A reducer hangs in a headstock's upright, and its pinion drives a gear ring 420 mm above. Design its mount. It must slide toward the ring to set the mesh, up to 1 mm each way, and then be clamped.

Datum: the reducer's axis, and the upright's front face, forward positive.

- Upright: 20 mm plate with a window 286 mm square, upper corners 114 mm in radius. Across its front runs a channel 376 mm wide and 2 mm deep, from 149 mm below the axis to 39 above. M16 threads: 168 mm either side, 117 below and 7 above.
- Reducer: 240 mm body, put in from behind; its flange has 12 M12 on a 260 mm circle and seats at -46.
- A slip ring turns 2 mm in front of the upright, from 124 mm above the axis.
- Pinion: from +26.
- Jack screws: two M8, in a bar on the upright's front, push the plate up by its lower edge, 55 mm either side of the axis and at +10.

Tooth force: up to 31.7 kN sideways and 11.5 kN down, acting 120 mm above the axis. 60 a year.

The tooth force pushes sideways, so the plate needs firm flanks that still let it slide up and down. Two wings lie in the channel with 0.1 mm of play in all. They guide the plate, but can't hold the tooth force alone: it acts 175 mm above the flanks' middle and would twist the plate between them. Even spread over half a flank, 84 × 2 mm, the load would be 82 kN, or 490 MPa, past the yield of S355.

So the bolts' friction must hold. Push and twist together ask up to 14.7 kN of each M16. Of class 10.9 and tightened to 110 kN, of which the tilting takes off 4, each gives 15.9 kN at a friction of 0.15. That is little to spare: the faces must be clean and dry, and the bolts tightened with a torque wrench. Even then the wrench's scatter can leave a bolt at 70 kN, which gives only 9.9 kN, and the plate could slip at the peak.

So the plate as drawn isn't held surely enough. It needs two hardened 10 mm dowels, one midway between the bolts of each wing, drilled and reamed through into the upright once the mesh is set. Without any friction they would bear 27 kN each, or 180 MPa on the wing's 15 mm.

The plate is flame-cut S355. Reducer seat, pilot and wings are milled in one set-up, which keeps the pinion square to the ring.

The body is 278 mm square with two 110 mm corners, 4 mm clear in the window. It reaches back to -46 and is 59 mm deep, room for a 28 mm pilot and M12 threads 21 mm deep.

The wings are 15 mm thick, with 18 mm holes for the M16, which give the 1 mm each way. From 90 mm above the axis the front is cut back level with the upright, so it passes behind the slip ring.

The model, in CadQuery:

```python
"""Reducer plate. x points up, toward the ring, and z forward."""

import cadquery as cq

PITCH = {4: 0.7, 5: 0.8, 6: 1, 8: 1.25, 10: 1.5, 12: 1.75, 16: 2}
CORE = {4: 3.3, 5: 4.2, 6: 5, 8: 6.8, 10: 8.5, 12: 10.2, 16: 14}
FACING = 2  # milled off a welded plate where something bears on it


def grid(xs, ys):
    return [(x, y) for x in xs for y in ys]


PILOT_PLAY = 0.05
REDUCER_D = 240
REDUCER_FLANGE_Z, REDUCER_THREAD = -46, 21
MOUNT_SIDE = 278
MOUNT_R = 110
MOUNT_FRONT = 13
MOUNT_STEP_X = 90
MOUNT_PILOT_L = 28
MOUNT_RELIEF_D = 243
MOUNT_BOLTS, MOUNT_HOLE_D, WING_XS = grid((-117, 7), (-168, 168)), 18, (-MOUNT_SIDE / 2, MOUNT_SIDE / 2 - MOUNT_R)
CHANNEL_HALF = 188


def block(xs, ys, zs):
    size = [b - a for a, b in (xs, ys, zs)]
    return cq.Workplane("XY", origin=(xs[0], ys[0], zs[0])).box(*size, centered=False)


WING_HALF = CHANNEL_HALF - PILOT_PLAY


def make_reducer_plate():
    """Its jack screws slide it toward the ring until the mesh is just free at its tightest place; then its bolts clamp it."""
    back = cq.Workplane("XY", origin=(0, 0, REDUCER_FLANGE_Z))
    front = cq.Workplane("XY", origin=(0, 0, MOUNT_FRONT))
    plate = (
        back.rect(MOUNT_SIDE, MOUNT_SIDE)
        .extrude(MOUNT_FRONT - REDUCER_FLANGE_Z)
        .edges("|Z and >X")
        .fillet(MOUNT_R)
        .union(block(WING_XS, (-WING_HALF, WING_HALF), (-FACING, MOUNT_FRONT)))
        .cut(block((MOUNT_STEP_X, MOUNT_SIDE), (-WING_HALF, WING_HALF), (0, MOUNT_FRONT)))  # it passes behind the slip ring
    )
    r, relief, pilot_end = REDUCER_D / 2, MOUNT_RELIEF_D / 2, REDUCER_FLANGE_Z + MOUNT_PILOT_L
    bore = (
        cq.Workplane("XZ")
        .polyline([
            (0, REDUCER_FLANGE_Z),
            (r + 1, REDUCER_FLANGE_Z),
            (r, REDUCER_FLANGE_Z + 1),
            (r, pilot_end),
            (relief, pilot_end),
            (relief, MOUNT_FRONT),
            (0, MOUNT_FRONT),
        ])
        .close()
        .revolve(360, (0, 0), (0, 1))
    )
    return (
        plate.cut(bore)
        .copyWorkplane(back)
        .polarArray(130, 15, 360, 12)
        .circle(12 / 2)
        .cutBlind(REDUCER_THREAD)
        .copyWorkplane(back)
        .polarArray(130, 15, 360, 12)
        .circle(CORE[12] / 2)
        .cutBlind(REDUCER_THREAD + 3 * PITCH[12])
        .copyWorkplane(front)
        .pushPoints(MOUNT_BOLTS)
        .hole(MOUNT_HOLE_D)
    )


result = make_reducer_plate()
```
